Five of these housings, stacked at 20 mm pitch on a vertical shaft that turns clockwise seen from above, make up an immersed pump for 25 L/min; each encloses one impeller and leads the fluid from its rim back to the next eye above, 38 mm across. From the housing's top face, the impeller has a 20 mm hub throughout, a 90 mm disc whose back ribs start at 8.4 mm, and vanes that end at 17.3 mm; a loose cover, 107.7 mm across, lies from 18.1 to 20 mm. The part above offers a recess 108 mm across and 1.5 mm deep, the part below a matching 107.9 mm spigot, and four M6 tie bolts pass outside on a 124 mm circle. Pressure rises to 0.95 MPa in the top stage, each stage must resist 3 N m, the stack lifts through a 140 mm opening, nothing may rust in the fluorinated fluid, and 2,000 are needed a year.

Curved vanes on a thin web are awkward to mill, and 2,000 a year pay for a wax die. The casing is investment-cast in stainless steel 304. Only recess, hub bore and spigot are turned, because they centre the stack and limit leaks.

- **Web:** from 5 to 7.5 below the top, which leaves 0.9 to the impeller's ribs. Its 20.6 bore clears the hub by 0.3 all round.
- **Slots:** six at the rim, about 1,380 mm² in all. At 25 L/min the fluid passes at 0.3 m/s.
- **Vanes:** six, 5 high, lead the swirling fluid inward from 96 to 42 across, just outside the next eye.
- **Wall:** 4 thick, and 2 at the recess, where 0.95 MPa gives 0.95 x 54 / 2 = 26 MPa.
- **Ears:** two, round opposite tie bolts. They take the torque with 3 / 0.124 = 24 N each, and at 139 across they still pass the opening.

CAD program (CadQuery, mm):

```python
"""Stage casing."""

from math import cos, hypot, radians, sin
import cadquery as cq

T_BOX = 1.9
SLIP = 0.1  # the spigot's play in the recess, across
BURR = 0.3
STAGE_H = 20
STAGE_D = 112
STAGE_SPIGOT = 108
STAGE_BORE = 104
STAGE_LIP = 1.5
STAGE_WEB = (5, 7.5)
EYE_D = 38
HUB_D = 20
VANES = 6
VANE_ROOT = 0.8
RETURN_VANES = (EYE_D + 4, 96, -60)
HUB_PLAY = 0.6
TIE_CIRCLE = 124
WEB_ROUND = 0.8


def polar(r, angle):
    return cq.Vector(r * cos(radians(angle)), r * sin(radians(angle)), 0)


def arc_slots(z, height, ends, width):
    """Round-ended bars along an arc through three points, evenly placed about z."""
    arc = cq.Edge.makeThreePointArc(*ends)
    centre, r = arc.arcCenter(), arc.radius()
    outer = [centre + (p - centre) * (1 + width / 2 / r) for p in ends]
    inner = [centre + (p - centre) * (1 - width / 2 / r) for p in ends]
    first = ends[0] - arc.tangentAt(0) * (width / 2)
    last = ends[2] + arc.tangentAt(1) * (width / 2)

    def xy(p):
        return (p.x, p.y)

    bar = (
        cq.Workplane("XY", origin=(0, 0, z))
        .moveTo(*xy(outer[0]))
        .threePointArc(xy(outer[1]), xy(outer[2]))
        .threePointArc(xy(last), xy(inner[2]))
        .threePointArc(xy(inner[1]), xy(inner[0]))
        .threePointArc(xy(first), xy(outer[0]))
        .close()
        .extrude(height)
    )
    bars = bar
    for k in range(1, VANES):
        bars = bars.union(bar.rotate((0, 0, 0), (0, 0, 1), k * 360 / VANES))
    return bars


def vanes(z, height, inner, outer, sweep_angle):
    """Curved vanes 2.5 thick between two diameters."""
    ends = [polar(d / 2, a) for d, a in ((inner, 0), ((inner + outer) / 2, 0.6 * sweep_angle), (outer, sweep_angle))]
    return arc_slots(z, height, ends, 2.5)


def make_stage_casing():
    """Fluid passes the slots at the rim, and the vanes behind them lead it back to the next eye. z = 0 is the housing's top face, and z runs downward."""
    under, floor = STAGE_WEB
    bore, hub = STAGE_BORE / 2, (HUB_D + HUB_PLAY) / 2
    spigot, recess = (STAGE_SPIGOT - SLIP) / 2, STAGE_SPIGOT / 2
    top, seat = STAGE_H + STAGE_LIP, STAGE_H - T_BOX

    # as it hangs, a spigot on top, and a recess underneath whose floor lies at seat
    casing = (
        cq.Workplane("XZ")
        .moveTo(bore, seat)
        .lineTo(bore, floor + WEB_ROUND)
        .tangentArcPoint((-WEB_ROUND, -WEB_ROUND))
        .lineTo(hub, floor)
        .lineTo(hub, under)
        .lineTo(bore - WEB_ROUND, under)
        .tangentArcPoint((WEB_ROUND, -WEB_ROUND))
        .lineTo(bore, 0)
        .lineTo(spigot - BURR, 0)
        .lineTo(spigot, BURR)
        .lineTo(spigot, STAGE_LIP)
        .lineTo(STAGE_D / 2, STAGE_LIP)
        .lineTo(STAGE_D / 2, top)
        .lineTo(recess + BURR, top)
        .lineTo(recess, top - BURR)
        .lineTo(recess, seat)
        .close()
        .revolve(360, (0, 0, 0), (0, 1, 0))
    )

    # the vanes' roots are the only edges on the web's upper side, z = under, that are not centred on the axis
    casing = casing.union(vanes(0, under, *RETURN_VANES))
    casing = (
        casing.edges()
        .filter(lambda e: abs(e.Center().z - under) < 1e-3 and hypot(e.Center().x, e.Center().y) > hub)
        .fillet(VANE_ROOT)
    )

    slot_ends = [polar(47.5, a) for a in (18, 34.5, 51)]
    casing = casing.cut(arc_slots(under, floor - under, slot_ends, 7))

    # two tie bolts take the vanes' torque
    ears = cq.Workplane("XY", origin=(0, 0, floor)).polarArray(TIE_CIRCLE / 2, 45, 360, 2)
    casing = casing.union(ears.circle(15 / 2).extrude(4))
    return casing.cut(ears.circle(7 / 2).extrude(4, combine=False))


result = make_stage_casing()
```
